The carriage moves a slide sideways across a microscope's stage. It runs in a groove at the rear of the stage plate. Heights are from the stage's top; "right" is from the light axis, with the carriage at mid-travel.

- Groove: 60° dovetail, 20.2 mm at its floor, 4.5 mm deep. An adjustable 2 mm gib takes one flank. The plate is 122 mm wide.
- Travel: 37.5 mm each way. A fixed 3 mm pin, 4.5 mm behind the carriage's centreline, stands 1.8 mm up from the groove floor at the middle and must end it.
- Drive: a brass rack, 3 mm thick, fixed beneath. It runs in a channel in the groove's floor, 3.4 mm deep, from 1.5 mm behind the carriage's centreline to 6.5 mm in front. Its pinion stands 48 mm to the right. The mesh is set at assembly.
- Slide holder: a flat plate on top, held by two M3 thumb screws 32 mm either side, just clear of the stage.
- Fitted without scraping.
- 2,000 a year.

The pinion's place decides the length. At full travel it meets the rack 48 + 37.5 = 85.5 mm to the right, so the carriage runs to 88 mm there and to 57 mm on the left, 145 mm in all. Even at the right-hand end about 80 mm stays in the groove.

I mill it from 6061 and anodise it. The dovetail is 18 mm wide nominally, which leaves the gib its room. At 4.6 mm high it stands 0.1 mm above the stage, so the holder never scrapes.

The stop is a slot underneath, 78 mm long: less the 3 mm pin, that gives the 75 mm of travel. It is 2.2 mm deep, so the pin clears its floor.

Two M2 screws hold the rack from above. Their heads are sunk under the holder, and their holes leave play for setting the mesh.

CAD program (OpenSCAD, mm):

```openscad
// Carriage, at mid-travel. The stage's top is at z = 148; the light axis is x = y = 0, with +x to the front and +y to the right.

$fn = 96;
eps = 0.5;

SIDES = [-1, 1];
SIDEWAYS = [-37.5, 37.5];
CARRIAGE_X = -50.5;
CARRIAGE_W = 18;
CARRIAGE_Z = [143.5, 148.1];
CARRIAGE_Y = [-57, 88];
X_RACK = [7, 88];
X_STOP = [-55, 0];
X_RACK_BACK = -51.5;
HOLDER_BOLTS = [for (s = SIDES) [CARRIAGE_X, s * 32]];
X_RACK_HOLES = [for (y = [X_RACK[0] + 7, X_RACK[1] - 7]) [X_RACK_BACK + 2.7, y]];

// A hole through the carriage.
module through(d) {
    translate([0, 0, CARRIAGE_Z[0] - eps])
        cylinder(d = d, h = CARRIAGE_Z[1] - CARRIAGE_Z[0] + 2 * eps);
}

// A clearance hole for an M screw, with its head sunk from the top.
module counterbored(m, head) {
    through(m + 0.4);
    translate([0, 0, CARRIAGE_Z[1] - head])
        cylinder(d = 1.5 * m + 1.5, h = head + eps);
}

// A 60 degree dovetail along y, on its wide face, narrowing along z.
module dovetail(wide, high, length, land = 0.5) {
    half = [
        [wide / 2 - land * tan(30), 0],
        [wide / 2 - land * tan(30), land],
        [wide / 2 - high * tan(30), high]
    ];
    translate([0, length, 0])
        rotate([90, 0, 0])
            linear_extrude(length)
                polygon(concat(half, [for (i = [2:-1:0]) [-half[i][0], half[i][1]]]));
}

module stop_slot(wide = 3.4, deep = 2.2, r = 1.5) {
    long = SIDEWAYS[1] - SIDEWAYS[0] + 3;
    translate([X_STOP[0], 0, CARRIAGE_Z[0] - eps])
        linear_extrude(deep + eps)
            offset(r = r)
                square([wide - 2 * r, long - 2 * r], center = true);
}

module carriage() {
    difference() {
        translate([CARRIAGE_X, CARRIAGE_Y[0], CARRIAGE_Z[0]])
            dovetail(CARRIAGE_W, CARRIAGE_Z[1] - CARRIAGE_Z[0], CARRIAGE_Y[1] - CARRIAGE_Y[0]);
        stop_slot();
        for (p = X_RACK_HOLES)
            translate(p) counterbored(2, 2.2);  // with room to set the mesh
        for (p = HOLDER_BOLTS)
            translate(p) through(3);  // M3 thread
    }
}

carriage();
```
